This is the rear half of a toy robot's body. Datum: floor below the wheel axis; x right, y forward, z up, in mm.
- Outside: drum round the axis (z 26), 65.4 wide; backpack to y -44; neck 43 wide, rim z 68.
- Front half meets it at y 0: 2.2 screws from the front at (±24, z 65.2), from behind at (±24.7, z 11.3), heads 4.2.
- Shared across the seam: 7 mm bearings, z 26; arm pegs 7.8 x 4.4, z 55.2, drooping 5°.
- Battery cover: x ±19.6, up to z 27, behind y -17.1; M2 screw from below, y -13.8, used often; two keys, 1 x 2.4, at (±12.5, z 10.5).
- Cell holder, 35 wide, slides up; back y -29.9.
- Screwed on: cell bay (±22.3, z 45, y -17.05); weight (±10.4, z 31.5, y -33.7).
- Exhausts: x ±24.7, z 19.6 and 27.9.
- Hose: 7 mm neck, z 36.5, y -41.2.
- Head: rests on the neck's rim, which falls 2° to the back; its rails, x ±22 to ±23.4, top z 62.7, lie under the neck's lugs.
- Switch 12.7 x 6.7, knob down, at (-11.8, -9.6, 7.4).
- 0.85 m drops; 200,000 a year, coloured.

Nearly everything here is fitted along y, so the shell is moulded in coloured ABS and drawn to the back, with 2 mm walls and 0.7° of draft, 0.5° on the neck's sides. ABS takes knocks and holds thread-forming screws. The switch window and the cover screw's seat face down; one slide forms both.

At the seam the inner half of the wall is cut back 1.6 mm, so the front half's lip can enter and keep the halves in line. Half-holes of 7.2 mm close on the bearings, and notches on the arm pegs.

The cover screw is used often and would wear out a plastic thread. Its boss therefore has a 2.9 mm hole for a heat-set M2 insert, with a recess that keeps the insert's head flush.

The low screws come from behind, so tunnels at least 4.4 mm wide let their 4.2 mm heads through to seats 1.6 mm behind the seam. Two rails guide the cell holder's back. Each middle exhaust pipe gets a spigot and each top one a screw seat reached from inside.

CAD program (CadQuery, mm):

```python
"""Rear body."""

import math
import cadquery as cq

WALL = 2.0
LAP, LAP_PLAY = 1.5, 0.1  # stepped seams
DRAFT = 0.7
PILOT_D, PILOT_DEPTH, CLEAR_D, COUNTERBORE_D, BOSS_D, FLANGE = 1.75, 5.8, 2.5, 4.8, 4.6, 1.6
BODY_ROWS = [(0, 25.2, 35.6, 4.5, 74, 1.9, 5.5, 2.7), (11, 25.1, 35, 4.2, 74, 1.9, 5.5, 2.7), (20, 24.8, 32.8, 3.1, 73, 1.9, 4.8, 2.5),
             (26, 24.5, 29.2, 2.2, 67, 1.9, 3.2, 2.2), (28.7, 24.4, 26, 1.8, 53.5, 2, 2.2, 2.1), (30.5, 24.4, 24.8, 1.6, 50.6, 2, 2, 2),
             (33, 24.4, 24.4, 1.6, 50.4, 2, 2, 2), (36, 24.4, 24.4, 1.6, 50.4, 2, 2, 2)]
AXLE_Z, BODY_HALF, DECK_Z, DECK_R = 26, 32.7, 57.5, 200
NECK_HALF, NECK_FRONT, NECK_BACK, NECK_TOP, NECK_R = 21.6, 9, -32.1, 68, 4
LUG_X = 24
LUG_Z = 65.2
LUG_D = 4.8
NECK_FALL = 2
PACK_BOTTOM, PACK_TOP, PACK_HALF_LOW, PACK_HALF_HIGH, PACK_BACK, PACK_CROWN_Z, PACK_CROWN_R, PACK_R = 5.3, 45.6, 19.1, 16.9, -44, 22, 55, 4
COVER_HALF, COVER_TOP, COVER_FRONT, COVER_PLAY, GROOVE_H, TONGUE_HALF, TONGUE_Z, TONGUE_GROOVE = 19.6, 27, -17.1, 0.15, 1.4, 4.4, 23.2, 0.6
COVER_SCREW_Y, TAB_W, TAB_Z, SILL_T, SILL_TOP, KEY_X, KEY_Z = -13.8, 7.4, 11.6, 1.5, 14.4, 12.5, 10.5
CAPTIVE_D = 2
INSERT_D = 3
INSERT_L = 3
INSERT_BOSS_TOP = 16.6
INSERT_HEAD_D, INSERT_HEAD_T = 4.8, 0.5  # the cover's tab bears on the insert's head
SWITCH_X, SWITCH_Y, SWITCH_Z = -11.8, -9.6, 7.4
SWITCH_L = 12.7
SWITCH_W = 6.7
DIMPLE_AT, DIMPLE_D = (9, -11), 4.6
PIPE_X = 24.7
PIPES = [(11.3, -33.3), (19.6, -34.9), (27.9, -36.4)]
PIPE_BORE = 4.7
PIPE_SEAT_Y, PIPE_FLANGE = -27.5, 1.2  # the top pipe is screwed on from inside
ARM_X = 28.8
ARM_Z = 56.2
ARM_DROOP = 5
SHOULDER_D = 8.2
ARM_KEY_T, ARM_KEY_W, ARM_KEY_L, ARM_KEY_DROP, ARM_HOOK = 4.4, 7.8, 9.4, 1, 1.5
HOSE_ENDS = [(70.3, -43, 12), (36.5, -41.2, 11.2)]  # z, y of the seat, collar
HOSE_NECK_D = 7
HOSE_SEAT_T = 1.8
BARB_D = 10.4
BARB_FLAT = 4.2
BEARING_D = 7
HOLDER_HALF = 17.5
HOLDER_DEPTH = 11.9
HOLDER_Y = -18
RAIL_X = 16.3
BAY_Y = -17.05
BAY_SCREW_X = 22.3
BAY_SCREW_Z = 45
WEIGHT_SEAT_Y = -33.7
WEIGHT_SCREW_X = 10.4
WEIGHT_SCREW_Z = 31.5
BOTH = (-1, 1)


def lean(length, degrees=DRAFT):
    return abs(length) * math.tan(math.radians(degrees))


def outline(y, points):
    """The closed polygon through these points in x and z, at y."""
    return cq.Wire.makePolygon([cq.Vector(x, y, z) for x, z in points], close=True)


def rod(a, b, d, end_d=None):
    """A cylinder, or a cone, from a to b."""
    way = cq.Vector(b) - cq.Vector(a)
    plane = cq.Plane(a, None, way)
    plane = cq.Plane(a, plane.xDir + plane.yDir * 0.6, way)
    if end_d is None:
        solid = cq.Solid.makeCylinder(d / 2, way.Length)
    else:
        solid = cq.Solid.makeCone(d / 2, end_d / 2, way.Length)
    return cq.Workplane(obj=solid.moved(cq.Location(plane)))


def post(x, z, tip_y, root_y, d, draft=0.6):
    """A drafted boss or cored hole along y, d across at its narrow end."""
    return rod((x, tip_y, z), (x, root_y, z), d, d + 2 * lean(root_y - tip_y, draft))


def pilot(x, z, mouth_y, depth=PILOT_DEPTH):
    """The drafted pilot hole of a thread-forming screw, with its lead-in."""
    at = lambda t: (x, mouth_y - t, z)
    d = PILOT_D + 0.04
    return rod(at(0), at(depth), d, d - 2 * lean(depth, 0.6)).union(rod(at(0), at(0.3), d + 0.6, d - 0.1))


def block(x0, x1, y0, y1, z0, z1):
    (x0, x1), (y0, y1), (z0, z1) = sorted((x0, x1)), sorted((y0, y1)), sorted((z0, z1))
    return cq.Workplane("XY", origin=(x0, y0, z0)).box(x1 - x0, y1 - y0, z1 - z0, centered=False)


def rib(x0, x1, z0, z1, tip_y, root_y, draft=0.6):
    """A rib or pocket along y that has these sizes at its tip and grows toward its root."""
    (x0, x1), (z0, z1) = sorted((x0, x1)), sorted((z0, z1))
    ends = [(tip_y, 0), (root_y, lean(root_y - tip_y, draft))]
    wires = [outline(y, [(x0 - g, z0 - g), (x1 + g, z0 - g), (x1 + g, z1 + g), (x0 - g, z1 + g)]) for y, g in ends]
    return cq.Workplane(obj=cq.Solid.makeLoft(wires, True))


def blend(rows, t):
    """The row at t of the fair curve that the rows control."""
    k = min(max(int(t), 0), len(rows) - 2)
    f = t - k
    rows = [[2 * a - b for a, b in zip(rows[0], rows[1])], *rows, [2 * a - b for a, b in zip(rows[-1], rows[-2])]]
    weights = ((1 - f) ** 3, 3 * f ** 3 - 6 * f * f + 4, -3 * f ** 3 + 3 * f * f + 3 * f + 1, f ** 3)
    return [sum(w * v for w, v in zip(weights, column)) / 6 for column in zip(*rows[k:k + 4])]


def full_circle(angle, n):
    """A point of the unit superellipse: n = 2 is round, 6 nearly square."""
    c, s = math.cos(angle), math.sin(angle)
    r = (abs(c) ** n + abs(s) ** n) ** (-1 / n)
    return r * c, r * s


def closed_curve(points):
    return cq.Wire.assembleEdges([cq.Edge.makeSpline(points, periodic=True, parameters=list(range(len(points) + 1)))])


def skin(point, stations, wall, axis, start, count=40):
    """The loft through the sections point(t, angle), moved out by wall, or in where wall is negative; its two ends are flat and square to axis."""
    sections, e = [], 0.02
    for t in stations:
        ring = []
        for a in (math.radians(start) + k * math.tau / count for k in range(count)):
            normal = (point(t + e, a) - point(t - e, a)).cross(point(t, a + e) - point(t, a - e)).normalized()
            ring.append(point(t, a) + normal * wall)
        if t in (stations[0], stations[-1]):
            level = sum(p.dot(axis) for p in ring) / count
            ring = [p + axis * (level - p.dot(axis)) for p in ring]
        sections.append(closed_curve(ring))
    return cq.Solid.makeLoft(sections)


def body_point(t, angle):
    rows = [(-r[0], *r[1:]) for r in BODY_ROWS[:0:-1]] + BODY_ROWS
    x, front, back, bottom, top, chest, shoulder, rump = blend(rows, t)
    ahead, above = math.cos(angle) > 0, math.sin(angle) > 0
    u, v = full_circle(angle, (chest if above else 2.1) if ahead else (shoulder if above else rump))
    return cq.Vector(-x, u * (front if ahead else back), AXLE_Z + v * (top - AXLE_Z if above else AXLE_Z - bottom))


def belly(wall):
    return cq.Workplane(obj=skin(body_point, [0.3 + 13.4 * k / 32 for k in range(33)], -wall, cq.Vector(1, 0, 0), 100, 36))


def torso(wall):
    """The belly between its two flat sides and under the hollow deck, all drafted from the seam."""
    wires = []
    for y in (-50, -0.4, 40):
        half, deck = BODY_HALF - wall - lean(y + 0.4), DECK_Z - wall - lean(y + 0.4)
        rise = DECK_R - math.sqrt(DECK_R ** 2 - half ** 2)
        wires.append(
            cq.Workplane("XZ", origin=(0, y, 0))
            .moveTo(-half, deck + rise)
            .lineTo(-half, -5)
            .lineTo(half, -5)
            .lineTo(half, deck + rise)
            .threePointArc((0, deck), (-half, deck + rise))
            .close()
            .val()
        )
    return cq.Workplane(obj=cq.Solid.makeLoft(wires, True)).intersect(belly(wall))


def pack(wall):
    """The backpack: a tapered box with a crowned back."""
    wires = []
    for y in (-8 - wall, -50):
        g = wall - math.copysign(lean(y + 20), y + 20)
        wire = outline(y, [(-PACK_HALF_LOW + g, PACK_BOTTOM - 0.2 + g), (PACK_HALF_LOW - g, PACK_BOTTOM - 0.2 + g),
                           (PACK_HALF_HIGH - g, PACK_TOP + 0.2 - g), (-PACK_HALF_HIGH + g, PACK_TOP + 0.2 - g)])
        wires.append(wire.fillet2D(PACK_R + 0.8 - wall, wire.Vertices()))
    crown = cq.Workplane("XY", origin=(0, PACK_BACK + PACK_CROWN_R, PACK_CROWN_Z)).sphere(PACK_CROWN_R - wall)
    return (
        cq.Workplane(obj=cq.Solid.makeLoft(wires, True))
        .intersect(crown)
        .faces("<Y")
        .edges()
        .fillet(PACK_R - 0.6 - wall)
    )


def neck_prism(inset, z0, z1):
    side = [(NECK_HALF - inset - lean(y + 0.4, 0.5), y) for y in (NECK_BACK + inset, -0.4, NECK_FRONT - inset)]
    return (
        cq.Workplane("XY", origin=(0, 0, z0))
        .polyline(side + [(-x, y) for x, y in side[::-1]])
        .close()
        .extrude(z1 - z0)
        .edges("|Z")
        .edges("<Y or >Y")
        .fillet(NECK_R - inset)
    )


def neck_rim(y):
    return NECK_TOP - lean(y + 0.4, NECK_FALL)


def neck(wall, over=0):
    return (
        cq.Workplane("YZ")
        .polyline([(-40, 45), (20, 45)] + [(y, neck_rim(y) + over) for y in (20, -0.4, -40)])
        .close()
        .extrude(30, both=True)
        .intersect(neck_prism(wall, 52, 80))
    )


def hull(wall, over=0):
    return cq.Workplane(obj=torso(wall).val().fuse(pack(wall).val(), neck(wall, over).val()))


def barb_flats(play=0.0):
    """What lies between the flats of the hose's two barbs."""
    (upper, _, _), (lower, _, _) = HOSE_ENDS
    return block(-9, 9, -50, 0, lower + BARB_FLAT + play, upper - BARB_FLAT - play)


def barb_room(z, seat_y):
    inner = seat_y + HOSE_SEAT_T
    return rod((0, inner, z), (0, inner + 6, z), BARB_D + 0.8, BARB_D + 1).cut(barb_flats(0.4))


def hose_socket(z, seat_y, collar):
    return (
        rod((0, seat_y, z), (0, seat_y - 8, z), collar + 0.3, collar + 0.6)
        .union(rod((0, seat_y, z), (0, seat_y + HOSE_SEAT_T, z), HOSE_NECK_D + 0.1))
        .union(barb_room(z, seat_y))
    )


def beyond_y(y, way):
    return block(-70, 70, y, way * 90, -30, 120)


def cover_opening(back=-70):
    """What the battery cover takes of the body: its lower back, less the backpack's tongue."""
    wires = []
    for y in (COVER_FRONT, back):
        g = lean(y - COVER_FRONT, 0.6)
        x, top, t, z = COVER_HALF + g, COVER_TOP - 0.25 + g, TONGUE_HALF + 0.25 - g, TONGUE_Z - 0.25 + g
        wires.append(outline(y, [(-x, -20), (x, -20), (x, top), (t, top), (t, z), (-t, z), (-t, top), (-x, top)]))
    return cq.Workplane(obj=cq.Solid.makeLoft(wires, True))


def tab_prism(grow, z0, z1):
    """The cover's screw tab, seen from below."""
    width = TAB_W + 2 * grow
    return cq.Workplane("XY", origin=(0, COVER_SCREW_Y - 4, z0)).slot2D(8 + width, width, 90).extrude(z1 - z0)


def arm_place(side):
    return (
        cq.Location(cq.Vector(side * ARM_X, 0, ARM_Z))
        * cq.Location(cq.Vector(0, 0, 0), cq.Vector(1, 0, 0), -ARM_DROOP)
        * cq.Location(cq.Vector(0, 0, 0), cq.Vector(0, 1, 0), 90 - side * 90)
    )


def arm_key(side, play=0.0, out=0.0):
    """The peg that the body's seam closes on, in its place; its end hooks down behind the shoulder's rib."""
    t, half = ARM_KEY_T / 2 + play, ARM_KEY_W / 2 + play
    edge = t - lean(half, ARM_DROOP + 1)
    key = cq.Workplane()
    for x, length, down in ((out, out + ARM_KEY_L, 0), (play - ARM_KEY_L, ARM_HOOK + 2 * play, ARM_HOOK)):
        section = [(0, t), (-half, edge), (-half - 0.04, ARM_KEY_DROP), (-half, -edge - down), (0, -t - down), (half, -edge - down), (half + 0.04, ARM_KEY_DROP), (half, edge)]
        key = key.union(
            cq.Workplane("YZ", origin=(x, 0, 0))
            .polyline([(side * u, side * (v - ARM_KEY_DROP)) for u, v in section])
            .close()
            .extrude(-length)
        )
    return cq.Workplane(obj=key.val().moved(arm_place(side)))


def shoulder_rib(side, root_y):
    """It carries the inner end of the arm's peg."""
    x = ARM_X - ARM_KEY_L + 0.3
    return rib(side * x, side * (x + 1.5), ARM_Z - 4.6, DECK_Z + 3, 0, root_y, 0.5).cut(arm_key(side, 0.05, 2))


def seam_notches(side, reach=40):
    """Where the gear case's bearing and the arm pass through the seam."""
    return (
        rod((side * 29, 0, AXLE_Z), (side * reach, 0, AXLE_Z), BEARING_D + 0.2)
        .add(arm_key(side, 0.05, 2))
        .add(rod((side * ARM_X, 0, ARM_Z), (side * reach, 0, ARM_Z), SHOULDER_D + 0.4))
    )


def lug(side, y0, y1):
    return (
        cq.Workplane("XZ", origin=(side * (LUG_X - 1.6), y1, LUG_Z))
        .slot2D(LUG_D + 3.2, LUG_D)
        .extrude(y1 - y0, taper=DRAFT)
        .intersect(block(side * (NECK_HALF - 0.7), side * 40, -40, 40, 40, 80))
    )


def body_shell():
    shell = hull(0).cut(hull(WALL, 4))
    for s in BOTH:
        shell = shell.cut(seam_notches(s))
    return shell


def switch_window(z0=-10):
    return block(SWITCH_X - 4.2, SWITCH_X + 4.2, SWITCH_Y - 2.3, SWITCH_Y + 2.3, z0, SWITCH_Z + 0.5)


def cover_pilot():
    """The seat of the heat-set insert with its head flush, and room beyond it for the screw's tip."""
    at = lambda z: (0, COVER_SCREW_Y, z)
    return (
        rod(at(0), at(TAB_Z + INSERT_L), INSERT_D - 0.08)
        .union(rod(at(0), at(TAB_Z + INSERT_HEAD_T), INSERT_HEAD_D + 0.2))
        .union(rod(at(0), at(INSERT_BOSS_TOP - 1), CAPTIVE_D + 0.3))
    )


def dimple(z0=-10):
    return rod((*DIMPLE_AT, z0), (*DIMPLE_AT, PACK_BOTTOM + 0.3), DIMPLE_D)


hose_z, hose_y, collar = HOSE_ENDS[1]
(screw_z, _), (spigot_z, spigot_y), (pipe_z, _) = PIPES
rail_y = HOLDER_Y - HOLDER_DEPTH - 0.15
rails = cq.Workplane()  # the cell holder's side walls run on them
for s in BOTH:
    rails = rails.union(
        cq.Workplane("YZ", origin=(s * RAIL_X, 0, 0))
        .polyline([(rail_y - 1, COVER_TOP), (rail_y, COVER_TOP + 3), (rail_y, DECK_Z), (-35, DECK_Z), (-35, COVER_TOP)])
        .close()
        .extrude(s * (HOLDER_HALF - RAIL_X))
    )

inside = (
    block(0.2 - COVER_HALF, COVER_HALF - 0.2, COVER_FRONT - 1, COVER_FRONT + SILL_T, 0, SILL_TOP)
    .union(rib(-TAB_W / 2 - 1.4, TAB_W / 2 + 1.4, 0, TAB_Z + 1.4, COVER_SCREW_Y + TAB_W / 2 + 1.4, COVER_FRONT))
    .union(rib(-INSERT_D, INSERT_D, 0, INSERT_BOSS_TOP, COVER_SCREW_Y + INSERT_D, COVER_FRONT))
    .union(rails)
    .union(rib(SWITCH_X - SWITCH_L / 2 - 1, SWITCH_X + SWITCH_L / 2 + 1, 0, SWITCH_Z - lean(SWITCH_W + 0.4, 0.6), SWITCH_Y + SWITCH_W / 2 + 0.4, COVER_FRONT))
    .union(post(0, hose_z, hose_y + HOSE_SEAT_T, -46, collar + 3))
)
for s in BOTH:
    x = SWITCH_X + s * (SWITCH_L / 2 + 0.15)
    inside = (
        inside.union(rib(x, x + s * 1.1, 0, SWITCH_Z + 3, SWITCH_Y + SWITCH_W / 2 + 0.4, COVER_FRONT))
        .union(post(s * PIPE_X, screw_z, 0, -30, 6.8))
        .union(post(s * PIPE_X, pipe_z, PIPE_SEAT_Y + PIPE_FLANGE, -34, 7))
        .union(post(s * BAY_SCREW_X, BAY_SCREW_Z, BAY_Y, -36, BOSS_D))
        .union(shoulder_rib(s, -34).cut(block(-40, 40, -LAP - LAP_PLAY, 1, ARM_Z, 70)))
        .union(post(s * WEIGHT_SCREW_X, WEIGHT_SCREW_Z, WEIGHT_SEAT_Y, -44, BOSS_D))
    )
inside = inside.union(
    rib(SWITCH_X - 4, SWITCH_X + 4, 0, SWITCH_Z + 1.2, SWITCH_Y - SWITCH_W / 2 - 0.1, COVER_FRONT)
).intersect(hull(WALL / 2 + 0.3))

groove = cq.Workplane()
for s in BOTH:
    groove = groove.union(
        block(s * (TONGUE_HALF + 0.05), s * 18.6, -50, -34, COVER_TOP - 1, COVER_TOP + GROOVE_H)
    ).union(block(s * (TONGUE_HALF - TONGUE_GROOVE), s * (TONGUE_HALF + 1), -50, -34, TONGUE_Z - 1, COVER_TOP + GROOVE_H))
groove = groove.cut(pack(0.7))

part = (
    body_shell()
    .cut(beyond_y(0, 1))
    .cut(beyond_y(-LAP - LAP_PLAY, 1).intersect(hull(WALL / 2 - LAP_PLAY / 2, 4)))
    .union(inside)
)
belly_skin = belly(0.5)
for s in BOTH:
    part = part.union(
        lug(s, -8, 0).add(rib(s * (NECK_HALF - 0.7), s * (LUG_X + 0.3), LUG_Z - LUG_D / 2 + 0.15, LUG_Z - 1.1, -20, -8))
    )
    # spigot and screw seat of the exhaust
    part = part.union(post(s * PIPE_X, spigot_z, spigot_y + 2.4, -27, PIPE_BORE - 0.2).cut(belly_skin))
    part = part.cut(
        post(s * PIPE_X, spigot_z, spigot_y + 3.8, -24, 2)
        .add(post(s * PIPE_X, pipe_z, PIPE_SEAT_Y, -36, BOSS_D))
        .add(rod((s * PIPE_X, -24, pipe_z), (s * PIPE_X, -30, pipe_z), CLEAR_D))
        .add(post(s * PIPE_X, pipe_z, PIPE_SEAT_Y + PIPE_FLANGE, -22, COUNTERBORE_D))
    )
    part = part.cut(
        rod((s * PIPE_X, -FLANGE, screw_z), (s * PIPE_X, -34, screw_z), 4.4, PIPE_BORE + 0.4)
        .add(rod((s * PIPE_X, 0, screw_z), (s * PIPE_X, -3, screw_z), CLEAR_D))
    )
    part = part.cut(
        pilot(s * LUG_X, LUG_Z, 0)
        .add(pilot(s * BAY_SCREW_X, BAY_SCREW_Z, BAY_Y, 11.5))
        .add(pilot(s * WEIGHT_SCREW_X, WEIGHT_SCREW_Z, WEIGHT_SEAT_Y))
    )
    part = part.cut(block(s * (KEY_X - 0.75), s * (KEY_X + 0.75), COVER_FRONT - 1, COVER_FRONT + SILL_T + 0.1, KEY_Z - 1.3, KEY_Z + 1.3))
part = part.cut(cover_opening().add(groove).add(hose_socket(*HOSE_ENDS[1])))
part = part.cut(tab_prism(COVER_PLAY, -5, TAB_Z).add(cover_pilot()).add(switch_window()).add(dimple()))

result = part
```
